In a wafer scrubber, a brush unit slides up and down under a wet chamber. A counterweight on this beam lifts it, so that a small air cylinder can set a scrubbing force of a few newtons.

- The pivot is an axle in ball bearings. It ends in an M6 thread and must turn with the beam.
- The counterweight is a cylinder of 1.5 kg, 95 long. One end lies against the beam's side, with an M6 thread in its centre, 130 from the pivot.
- On the other side of the pivot, a roller 8 across and 5 wide is fixed to the slide, 60 away when the beam is level.
- The slide moves straight down by 10 from there. The beam must follow without binding, as friction spoils the low forces.
- Water may drip on it.
- 80 a year.

The roller moves in a straight line while the beam swings. At 10 down its distance from the pivot has grown from 60 to √(60² + 10²) = 60.8. A round hole would bind, so the roller runs in a slot 8.2 wide that lets its centre move 1.5 each way.

The arms of 130 and 60 turn the weight's 15 N into 15 x 130 / 60 = 32.5 N of lift.

The beam is a flat bar of 304 with round ends, 18 wide and 4.76 thick, cut by laser. Its weakest section is at the pivot's hole, where 15 x 130 / 248 mm³ gives only 8 MPa in bending. The width leaves 4.9 of metal above and below the slot. The thickness gives the axle's M6 thread nearly five turns, and lies within the roller's width of 5.

The pivot's hole is drilled and tapped in a jig. The weight's screw passes through a 6.6 hole. The beam is passivated against the drips.

The part in build123d (millimetres):

```python
"""Balance beam."""

import math
from build123d import *

AXES = {"X": (1, 0, 0), "Y": (0, 1, 0), "Z": (0, 0, 1)}


def heading(start, end):
    return math.degrees(math.atan2(end[1] - start[1], end[0] - start[0]))


THIN_PLATE = 4.76
CLEAR = {3: 3.4, 4: 4.5, 5: 5.5, 6: 6.6, 8: 9}
BEAM_X = (45, 105, 235)
FOLLOWER = (8, 5)


def circles(d, centres=((0, 0),)):
    with BuildSketch() as sketch:
        with Locations(*centres):
            Circle(d / 2)
    return sketch.sketch


def slot(start, end, width):
    with BuildSketch() as sketch:
        with Locations(((start[0] + end[0]) / 2, (start[1] + end[1]) / 2)):
            SlotCenterToCenter(math.dist(start, end), width, rotation=heading(start, end))
    return sketch.sketch


def pad(sketch, axis, span, mode=Mode.ADD):
    plane = {"X": Plane.YZ.offset(span[0]), "Y": Plane.XZ.offset(-span[0]), "Z": Plane.XY.offset(span[0])}[axis]
    extrude(plane * sketch, span[1] - span[0], dir=AXES[axis], mode=mode)


def pocket(sketch, axis, span):
    pad(sketch, axis, span, Mode.SUBTRACT)


def drill(d, span, centres=((0, 0),), axis="Z"):
    pocket(circles(d, centres), axis, span)


pin, _, weight = [x - BEAM_X[1] for x in BEAM_X]
through = (0, THIN_PLATE)
with BuildPart() as part:
    pad(slot((pin - 3, 0), (weight, 0), 18), "Y", through)
    drill(6, through, axis="Y")
    pocket(slot((pin - 1.5, 0), (pin + 1.5, 0), FOLLOWER[0] + 0.2), "Y", through)
    drill(CLEAR[6], through, [(weight, 0)], "Y")

result = part.part
```
